Each hollow aluminium post of a lift's column carries two rollers that guide a sliding beam. Their studs pass through the post's wall and need something to screw into on the inside.

Datum: the inner face of that wall, on the line of the rollers.
- Wall 5 mm thick, with 12.1 mm holes 480 mm apart.
- Studs: M12 × 1.5, 25 mm long under the flange. The first 12 mm are plain, 12 mm in diameter.
- Each roller is loaded across the post with 1.7 kN, about 8 mm outside the wall.
- Beside the roller line the wall is free for 29 mm on one side and 23 mm on the other.
- The post is closed all round. Its open top is 34 mm above the upper stud.

Two per lift, 800 a year.

No spanner can be held on the lower stud, 514 mm down the post, so whatever takes the studs must not turn and must find both holes together. One bar does both: S235 flat, 30 × 20 mm and 520 mm long, slid in from the post's open top. It ends 14 mm below that top.

The 20 mm thickness follows from the stud. Its plain shank uses 5 mm in the wall and 7 mm in a 12.1 mm counterbore, which is 9 mm deep. The remaining 11 mm are threaded, as much as a standard M12 nut has. The counterbore also supports the shank, so that the thread doesn't carry the roller's side load alone.

A 7 mm counterbore is too shallow: 5 + 7 mm is exactly the shank's 12 mm, with nothing to spare. With a slightly thin wall, the shank then jams on the bar's first thread before the stud's flange is tight, and the roller can work loose. The further 2 mm keep the shank clear of the thread.

The bar's 30 mm width bears on the thin wall and spreads the tilting moment of 1.7 kN × 8 mm = 14 Nm. It is sawn from stock, drilled, counterbored and tapped. Zinc plating protects it where nobody can inspect it.

The part in CadQuery (millimetres):

```python
"""Nut bar, drawn about its middle, with z up the post. Its face at x = -10 lies against the wall's inner face, the datum."""

import cadquery as cq

SIDES = (1, -1)

POST_WALL = 5
COLUMN_ROLLER_Z = (1200, 1680)
STUD_PLAIN = 12
SPARE = 2  # keeps the plain shank off the first thread, so that the stud's flange seats

low, high = COLUMN_ROLLER_Z
seats = [(0, s * (high - low) / 2) for s in SIDES]

result = (
    cq.Workplane("XY")
    .box(20, 30, high - low + 40)
    .faces("<X")
    .workplane(origin=(0, 0, 0))
    .pushPoints(seats)
    .cboreHole(12, 12.1, STUD_PLAIN - POST_WALL + SPARE)
)
```
